- Leads air from two supplies through 24 small valves to 18 cylinders and six bladders.
- Datum: (x,z) from the middle of the lower edge of the cylinder plate, 140 × 84 mm, which lies in front behind a rubber gasket.
- Cylinders: twelve at 9 pitch, x −49.5 to 49.5, z 72; x 41, 23, 5, −13, −31, z 51; (14,35).
- Bladder ports: x 50, 32, 14, −4, −22, z 21; (−45,14).
- Valves plug in from behind with two 2.5 mm stems, 3 long. The outlet stem faces its cylinder or port, except (14,51) for (14,35), and (−13,21) for (−45,14). The supply stem is 7.5 higher.
- M5 hose elbows: 1.2 bar for bladders at (60,42); 3.5 bar for cylinders at (60,69).
- Plate's M3 threads: x ±66, z 6, 54, 78; x 0, ±36, z 65.2; (23,40), (−13,40), (23,12), (−29,7).
- M3 studs and screws enter 6 mm from behind: (−54,65.2), (9,65.2), (50,65.2), (−22,40.5), (45,40.5), (−32,43), (−58,17).
- Camera's view: 22 mm at (−45,30).
- 1,000 yearly.

Most valves stand right behind what they serve, so their outlets are straight holes through the plate. Only the supplies and two offset outlets need passages along it.

- **Galleries:** I mill these as open grooves in the front face, and the gasket closes them. Drilled passages would be up to 120 mm long and need plugs. At 3.2 × 2 mm a groove has 6.4 mm² of section, more than the 4.9 mm² of a valve port.
- **Two circuits:** the upper grooves carry 3.5 bar to the cylinders' valves, and a separate one carries 1.2 bar to the bladders' valves.
- **Valve ports:** 48 holes of 2.5 mm, each countersunk to 3.3 mm so that the stems' seals enter without being cut.
- **Thickness:** 9.2 mm. That leaves 7.2 mm behind the grooves for the M5 threads, and keeps the 6 mm studs short of the gasket.

The plate is milled from 6061 aluminium in two set-ups: all holes from the valves' side, then the grooves. It is anodised.

The part in FreeCAD (millimetres):

```python
"""Manifold, lying on its front face.

x is as in the brief; y is the height above the cylinder plate's lower edge, plus 56;
z runs from the gasket's side (0) to the valves' side (9.2).
"""

import math

import FreeCAD as App
import Part
from FreeCAD import Vector

CLEAR = {2.5: 2.9, 3: 3.4, 4: 4.5}
PLATE_Y = 183
MANIFOLD_Y = 173
RUBBER = 1
SQUEEZE = 0.2
PLATE_HALF = 70
PLATE_FOOT = 56
PLATE_TOP = 140
PITCH, DOSE_Z, SEAL_Z, BLISTER_Z, BLADDER_PORT_Z = 9, 128, 107, 86, 77
DOSERS = [(PITCH * (5.5 - k), DOSE_Z) for k in range(12)]
SEALS = [(41 - 2 * PITCH * k, SEAL_Z) for k in range(5)]
MAGNET = (14, 91)
ARRAY, ARRAY_PORT = (-45, BLISTER_Z), (-45, 70)
BLISTERS = [(50, 16, 30), *((32 - 2 * PITCH * k, 12, 22) for k in range(4))]  # x, width, height of the five bladders in a row; only x is used here
AIR_PORTS = [*((x, BLADDER_PORT_Z) for x, _, _ in BLISTERS), ARRAY_PORT]
SIGHT_D = 22
PORT_STEP = 7.5
VALVE_STEM = 2.5
VALVE_MOUTH = 3.3
GALLERY = (3.175, 2)
TRUNK_X = 60
BLADDER_FEED = (TRUNK_X, 98)
PISTON_FEED = (TRUNK_X, 125)
ARRAY_VALVE, MAGNET_VALVE = (-13, BLADDER_PORT_Z), (MAGNET[0], SEAL_Z)
VALVES = [*DOSERS, *SEALS, MAGNET_VALVE, *AIR_PORTS[:-1], ARRAY_VALVE]  # working ports; each supply port lies PORT_STEP higher
GALLERIES = [*([(x, z + PORT_STEP), (TRUNK_X, z + PORT_STEP)] for x, z in (DOSERS[-1], SEALS[-1], AIR_PORTS[-2])),
             [(TRUNK_X, SEAL_Z + PORT_STEP), (TRUNK_X, DOSE_Z + PORT_STEP)], [(TRUNK_X, BLADDER_PORT_Z + PORT_STEP), BLADDER_FEED],
             [MAGNET_VALVE, MAGNET], [ARRAY_VALVE, (ARRAY_VALVE[0], ARRAY_PORT[1])], [(ARRAY_VALVE[0], ARRAY_PORT[1]), ARRAY_PORT]]
MANIFOLD_SCREWS = [*((x, z) for x in (-66, 66) for z in (62, 110, 134)), *((x, 121.2) for x in (-36, 0, 36)), (23, 96), (-13, 96), (23, 68), (-29, 63)]
VALVE_POSTS = [(-54, 121.2), (9, 121.2), (50, 121.2), (-22, 96.5), (45, 96.5)]
OPTICS_SCREW = 13


def rods(points, d, z0, z1):
    """Cylinders from z0 to z1."""
    return [Part.makeCylinder(d / 2, z1 - z0, Vector(x, y, z0)) for x, y in points]


def about(centre, points):
    return [(centre[0] + x, centre[1] + y) for x, y in points]


def gallery(a, b):
    """A round-ended channel from a to b, open at z = 0."""
    width, depth = GALLERY
    a, b = Vector(a[0], a[1], 0), Vector(b[0], b[1], 0)
    along = (b - a).normalize() * (width / 2)
    side = Vector(-along.y, along.x, 0)
    wire = Part.Wire([
        Part.LineSegment(a - side, b - side).toShape(),
        Part.Arc(b - side, b + along, b + side).toShape(),
        Part.LineSegment(b + side, a + side).toShape(),
        Part.Arc(a + side, a - along, a - side).toShape(),
    ])
    return Part.Face(wire).extrude(Vector(0, 0, depth))


def diagonal(centre, way):
    return about(centre, [(OPTICS_SCREW, way * OPTICS_SCREW), (-OPTICS_SCREW, -way * OPTICS_SCREW)])


MANIFOLD_T = PLATE_Y - RUBBER + SQUEEZE - MANIFOLD_Y

manifold = Part.makeBox(2 * PLATE_HALF, PLATE_TOP - PLATE_FOOT, MANIFOLD_T, Vector(-PLATE_HALF, PLATE_FOOT, 0))

channels = [gallery(a, b) for a, b in GALLERIES]
manifold = manifold.cut(channels[0].multiFuse(channels[1:]).removeSplitter())

for d, points in ((CLEAR[3], MANIFOLD_SCREWS), (SIGHT_D, [ARRAY]), (3, VALVE_POSTS + diagonal(ARRAY, 1)), (5, [BLADDER_FEED, PISTON_FEED])):
    manifold = manifold.cut(rods(points, d, 0, MANIFOLD_T))

# valve ports, with 60 degree countersinks on the valves' side
ports = VALVES + about((0, PORT_STEP), VALVES)
sink = (VALVE_MOUTH - VALVE_STEM) / 2 / math.tan(math.radians(30))
stems = rods(ports, VALVE_STEM, 0, MANIFOLD_T - sink)
mouths = [Part.makeCone(VALVE_STEM / 2, VALVE_MOUTH / 2, sink, Vector(x, y, MANIFOLD_T - sink)) for x, y in ports]
manifold = manifold.cut(stems + mouths)

result = manifold.removeSplitter()
Part.show(result)
```
